Hang a landing leg from a drone's boom without drilling the boom, whose thin skin covers a carbon tube. The boom is 32 mm square with 12 mm corner radii and wears a 1 mm rubber strip. Measured from its axis, the leg is an upright plate 6 mm thick on the middle plane, with its top edge 17 mm below and two 5.5 mm holes 29 mm below, 60 mm apart along the boom. A 3 g landing pushes the foot up with 170 N, 110 mm ahead of the middle of the holes, and sideways with about 50 N, 291 mm below the axis. The leg must neither slide nor turn round the boom. It works outdoors, in mud and rain. Each aircraft has two, which makes 60 a year.

A strap that wraps the boom and closes on the leg clamps both with the same two bolts, and needs no hole in the boom. It is cut from 2 mm sheet and formed round a mandrel. Aluminium 5052-H32 suits that, because it takes the 2 mm inside radius where the strap turns down into its lugs, and it resists weather.

The strap follows the boom's flats and corners, so the flats and the grip of the squeezed rubber keep the leg from turning. Its inside radius of 12.75 mm squeezes the rubber by 0.25 mm when the lugs meet the 6 mm plate.

Length resists the pitching load: 170 N × 110 mm over bolts 60 mm apart, plus half the push, puts about 400 N on one bolt. Two lugs of 2 mm share it at 20 MPa of bearing pressure. The strap is 86 mm long, which leaves 13 mm beyond each bolt's centre. The lugs end 38 mm below the axis.

CAD program (CadQuery, mm):

```python
"""Leg collar. A strap round the boom, whose two lugs close on the leg; its origin lies on the boom's axis."""

import math
import cadquery as cq

BOOM_SIZE, BOOM_CORNER, BOOM_BOTTOM = 32, 12, 275
BOOM_Z = BOOM_BOTTOM + BOOM_SIZE / 2
LEG_THICK, LEG_BOLT = 6, 5.5
COLLAR_Y, COLLAR_LENGTH, COLLAR_THICK, COLLAR_WRAP, COLLAR_LUG_Z = -256, 86, 2, 70, 253
LINER_THICK, LINER_SQUEEZE = 1, 0.25  # rubber between boom and collar
COLLAR_RADIUS = BOOM_CORNER + LINER_THICK - LINER_SQUEEZE
COLLAR_BOLTS = [(COLLAR_Y - 30, 262), (COLLAR_Y + 30, 262)]

COLLAR_FLAT = ((BOOM_SIZE / 2 - BOOM_CORNER) + COLLAR_RADIUS * math.cos(math.radians(COLLAR_WRAP)) - 2 * COLLAR_THICK * (1 - math.cos(math.radians(COLLAR_WRAP))) - LEG_THICK / 2) / math.sin(math.radians(COLLAR_WRAP))

flat, middle = BOOM_SIZE / 2 - BOOM_CORNER, COLLAR_RADIUS + COLLAR_THICK / 2


def polar(center, radius, angle):
    """The point at a distance and angle from center."""
    a = math.radians(angle)
    return center[0] + radius * math.cos(a), center[1] + radius * math.sin(a)


def side(shift):
    """Points along one face of the strap, from the top to the end of the lug."""
    radius, neck_radius = middle + shift, 1.5 * COLLAR_THICK - shift
    upper, lower = (flat, flat), (flat, -flat)
    wrap = polar(lower, radius, -COLLAR_WRAP)
    land = polar(wrap, COLLAR_FLAT, -COLLAR_WRAP - 90)
    center = polar(land, neck_radius, -COLLAR_WRAP)
    neck = polar(center, neck_radius, 180)
    return [
        (0, flat + radius),
        (flat, flat + radius),
        polar(upper, radius, 45), (flat + radius, flat),
        (flat + radius, -flat),
        polar(lower, radius, -COLLAR_WRAP / 2), wrap,
        land,
        polar(center, neck_radius, 180 - COLLAR_WRAP / 2), neck,
        (neck[0], COLLAR_LUG_Z - BOOM_Z),
    ]


def trace(sketch, p):
    """Draws lines and arcs by turns through the points of a side."""
    return (
        sketch.lineTo(*p[1])
        .threePointArc(p[2], p[3])
        .lineTo(*p[4])
        .threePointArc(p[5], p[6])
        .lineTo(*p[7])
        .threePointArc(p[8], p[9])
        .lineTo(*p[10])
    )


inner, outer = side(-COLLAR_THICK / 2), side(COLLAR_THICK / 2)[::-1]
profile = trace(cq.Workplane("XZ").moveTo(*inner[0]), inner)
profile = trace(profile.lineTo(*outer[0]), outer).close()

bolts = (
    cq.Workplane("YZ", origin=(-10, 0, 0))
    .pushPoints([(y - COLLAR_Y, z - BOOM_Z) for y, z in COLLAR_BOLTS])
    .circle(LEG_BOLT / 2)
    .extrude(20)
)

collar = (
    profile.extrude(COLLAR_LENGTH / 2, both=True)
    .mirror("YZ", union=True)
    .cut(bolts)
)

result = collar
```
